This plate holds the spring contacts between a storage card and its server. Datum: centre of the land field on the board's underside; x across, y along, z away from the board, in mm.

- Lands on both sides: 6 × 25 at 1.0 pitch.
- Contacts: 1.6 high, to stand 0.2 proud. In plan they are 0.65 long and taper from 0.55 wide. At the wide end, 0.05 strip carries wings 0.8 wide and 0.16 high at mid-height. They must float.
- M3 screws at (0, ±18.1), through 5 mm board holes.
- Pins of 1.6 at (1, ±23.1), which hold the plate on.
- Press jig: 1.8 holes at (−1.8, ±14.2).
- At each end, a cap's two arms run in at x = ±4.0. Their barbs reach in to ±3.5, fill z = 0 to 0.85, and their locking faces stand at y = ±17.35. Keep them from pulling out or dropping.
- Server seat: 20 × 50.5.

The contacts press with up to 40 N in all. Any plastic must be UL 94 V-0; 200,000 a year.

Contacts 1.6 mm high that stand 0.2 mm proud make the plate 1.4 mm thick, and its face then stops the clamp. I mould it in PPS-GF40, which is stiff and creeps little. The cavities go right through, so the mould pulls straight.

Each cavity is a wedge, 0.68 mm at the wide end, turned by 45° so that neighbours nest. That leaves webs of 0.27 mm, and 0.20 mm beside the wing slots; filling these must be proved in the mould. The slots are 0.92 mm deep and open toward the board, which closes them and keeps the contacts in.

The pin seats have four crush ribs on a 1.54 mm circle, 0.06 mm under the shank. One jig hole is a slot, so small errors in spacing don't jam the press.

Four ramped catches stand out 0.5 mm, with flat faces at y = ±17.5, which leaves the barbs 0.15 mm of play. A 0.5 mm ledge beside each catch keeps its barb from dropping.

CAD program (CadQuery, mm):

```python
"""Lower frame."""

import math
import cadquery as cq

FRAME_W, FRAME_L, FRAME_T, FRAME_R = 6.9, 50.5, 1.4, 1.6
COLUMNS, ROWS, PITCH = 6, 25, 1
CAVITY_L, CAVITY_WIDE, CAVITY_TAPER, CAVITY_TURN = 0.72, 0.68, 20, -45  # as long as the webs between them will fill
SLOT_W, SLOT_L, SLOT_H = 0.82, 0.08, 0.92  # for the contact's wings, open toward the board
SCREW_D, SCREW_Y = 5, 18.1
JIG_D, JIG_X, JIG_Y, JIG_SLOT = 1.8, -1.8, 14.2, 2.3  # a hole and a slot line up the frame and the board on the press
GUIDE_D, GUIDE_X, GUIDE_Y = 1.6, 1, 23.1
CRUSH, FLUTE_D, FLUTE_OFF = 0.06, 1, 0.42  # the frame grips the plain shank with four crush ribs between flutes
CATCH_Y, CATCH_L, CATCH_OUT = 17.5, 1.8, 0.5  # on the lower frame
LEDGE_L, LEDGE_T = 1.8, 0.5  # behind each catch
CAVITIES = [((c - (COLUMNS - 1) / 2) * PITCH, (r - (ROWS - 1) / 2) * PITCH) for c in range(COLUMNS) for r in range(ROWS)]
SCREWS = [(0, -SCREW_Y), (0, SCREW_Y)]
JIGS = [(JIG_X, -JIG_Y), (JIG_X, JIG_Y)]
GUIDES = [(GUIDE_X, -GUIDE_Y), (GUIDE_X, GUIDE_Y)]


def wedge(width, height):
    """The plan of a cavity, wide toward -x."""
    x, wide = CAVITY_L / 2, width / 2
    narrow = wide - CAVITY_L * math.tan(math.radians(CAVITY_TAPER))
    return (
        cq.Workplane("XY")
        .polyline([(-x, -wide), (x, -narrow), (x, narrow), (-x, wide)])
        .close()
        .extrude(height, both=True)
    )


def cavity():
    """A slot takes the contact's wings: it floats between the slot's end and the board."""
    slot = (
        cq.Workplane("XY")
        .center((SLOT_L - CAVITY_L) / 2, 0)
        .rect(SLOT_L, SLOT_W)
        .extrude(SLOT_H)
    )
    return wedge(CAVITY_WIDE, FRAME_T).union(slot)


def frame(plate, turn):
    """Cuts the slanted cavities, the screw and jig holes, and the seats for the guide pins. The board lies at z = 0."""
    seat_plan = (
        cq.Sketch()
        .circle((GUIDE_D - CRUSH) / 2)
        .parray(FLUTE_OFF, 0, 360, 4)
        .circle(FLUTE_D / 2)
        .reset()
        .clean()
    )
    seat = cq.Workplane("XY").placeSketch(seat_plan).extrude(FRAME_T).val()
    hollow = cavity().rotate((0, 0, 0), (0, 0, 1), turn).val()
    return (
        plate
        .pushPoints(JIGS[:1]).slot2D(JIG_SLOT, JIG_D, 90).cutBlind(FRAME_T)
        .pushPoints(GUIDES).cutEach(lambda loc: seat.moved(loc))
        .pushPoints(SCREWS).circle(SCREW_D / 2).cutBlind(FRAME_T)
        .pushPoints(JIGS[1:]).circle(JIG_D / 2).cutBlind(FRAME_T)
        .pushPoints(CAVITIES).cutEach(lambda loc: hollow.moved(loc))
    )


# Four catches hold the edge caps, and a ledge at each keeps the barb from dropping off it
side = FRAME_W / 2
catches = (
    cq.Workplane("XY")
    .polyline([
        (side, CATCH_Y),
        (side + CATCH_OUT, CATCH_Y),
        (side + CATCH_OUT, CATCH_Y + CATCH_L / 3),
        (side, CATCH_Y + CATCH_L),
    ])
    .close()
    .extrude(FRAME_T)
    .mirror("YZ", union=True)
    .mirror("XZ", union=True)
)
outline = (
    cq.Workplane("XY")
    .rect(FRAME_W, FRAME_L)
    .extrude(FRAME_T)
    .edges("|Z")
    .fillet(FRAME_R)
    .union(catches)
)
ledges = (
    cq.Workplane("XY", origin=(0, 0, FRAME_T))
    .rarray(FRAME_W + CATCH_OUT, 2 * CATCH_Y - LEDGE_L, 2, 2)
    .rect(CATCH_OUT, LEDGE_L)
    .extrude(-LEDGE_T)
)

result = frame(outline, -CAVITY_TURN).union(ledges)
```
